- Keeps a toothed belt from wandering off its pulley; one at each end of two pulleys, 6,000 a year.
- Pulley: toothed part 51.3 mm in diameter with flat ends. From each end a 44 mm aluminium spigot stands out 2 mm, and its rim can be formed.
- Belt: 70 mm wide on a 71 mm toothed part; its back runs at 54.3 mm diameter. The edge rubs lightly on the flange and must be led in without being cut.
- Room: the tighter pulley turns in a 58 mm chamber, and nothing may stand out beyond the spigot's end.
- Up to about 1,100 rpm, indoors, dry.

At 6,000 a year, a ring this simple is blanked and pierced from sheet in one stroke. Galvanised steel stands the belt's rubbing and arrives protected against rust, apart from the cut edges.

The sheet is 1 mm thick, half of what the spigot offers, so the other millimetre is left to be rolled over the flange. The bore is 44.1 mm and drops over the spigot without force.

The outside diameter is 55 mm. That reaches 0.35 mm past the belt's back, so the belt can't climb over, and leaves 1.5 mm to the chamber wall. Up to the pulley's own diameter the ring is flat and lies against its end. Beyond that the rim is flared outwards by 0.4 mm, so the belt's edge meets a slope and not a sharp corner.

The part in OpenSCAD (millimetres):

```openscad
// Pulley flange.

$fn = 192;

PULLEY_D = 51.3;
// reaches past the belt's back, which runs at 54.3
DISC_D = 55;
DISC_T = 1;
DISC_FLARE = 0.4;
SPIGOT_D = 44;
SPIGOT_PLAY = 0.1;

// Radius and height along the side of a pulley flange that meets the belt.
flange_face = [
    [(SPIGOT_D + SPIGOT_PLAY) / 2, 0],
    [PULLEY_D / 2, 0],
    [DISC_D / 2, DISC_FLARE]
];

module flange() {
    rotate_extrude()
        polygon(concat(
            flange_face,
            [for (i = [len(flange_face) - 1 : -1 : 0]) flange_face[i] + [0, DISC_T]]
        ));
}

flange();
```
